- Job: the main hinge pin of a universal joint on a bone fixator. Datum: the joint centre, at the pin's middle.
- It turns in two fork ears with 3.52 mm bores. Their inner faces are 6.05 mm apart, and their outside is a ball of 6 mm radius about the datum.
- Between the ears it sits in a 5.95 mm block with a 3.5 mm bore, and must stay fixed to that block.
- A 2 mm dowel goes in last, through 1.98 mm holes in the block, square to this pin and through its middle. By then the pin's middle is hidden, and only its ends can be reached.
- Nothing may stand out of the ball, because other parts sweep past it.
- 355 N across the pin, with slow swinging for weeks and no oil.
- 4,800 a year.

The dowel has to find a hole that nobody can see. The 2.1 mm cross hole therefore has 90° mouths opening to 3 mm, which draw the dowel in. A 0.6 mm slot across one end runs parallel to the hole, so a blade can turn the pin into line.

At 3.49 mm diameter the pin runs with 0.03 mm clearance in the ears and slips closely into the block. Beside the cross hole 0.7 mm of steel remains on each side. Shear at the ears is low: 355 / (2 × 9.57 mm²) = 18.5 MPa.

The length is 11.4 mm with 0.3 mm chamfers. That puts the end corners 5.9 mm from the centre, inside the 6 mm ball.

Wear without oil decides the material: 420 stainless, hardened to 48 HRC. The ends are turned on drawn rod, the slot and hole are cut while it is soft, and the diameter is ground centreless after hardening.

The part in FreeCAD (millimetres):

```python
"""Large pin."""

import FreeCAD as App
import Part
from FreeCAD import Vector

EDGE = 0.3
LARGE_PIN_D = 3.49
LARGE_PIN_L = 11.4
DRIVER_SLOT, CROSS_MOUTH = 0.6, 3  # a blade in the large pin's slot clocks its cross hole, whose mouths draw the dowel in
DOWEL_CLEAR = 2.1

pin = Part.makeCylinder(LARGE_PIN_D / 2, LARGE_PIN_L, Vector(0, 0, -LARGE_PIN_L / 2))
pin = pin.makeChamfer(EDGE, [e for e in pin.Edges if isinstance(e.Curve, Part.Circle)])

# each half of the cross hole runs from the axis out through its 90 degree mouth
for side in (-1, 1):
    outward = Vector(0, side, 0)
    pin = pin.cut(Part.makeCylinder(DOWEL_CLEAR / 2, LARGE_PIN_D, Vector(0, 0, 0), outward))
    tip = outward * (LARGE_PIN_D / 2 - CROSS_MOUTH / 2)
    pin = pin.cut(Part.makeCone(0, CROSS_MOUTH, CROSS_MOUTH, tip, outward))

slot = Part.makeBox(
    DRIVER_SLOT, LARGE_PIN_L, DRIVER_SLOT,
    Vector(-DRIVER_SLOT / 2, -LARGE_PIN_L / 2, LARGE_PIN_L / 2 - DRIVER_SLOT),
)
pin = pin.cut(slot)

result = pin
Part.show(result)
```
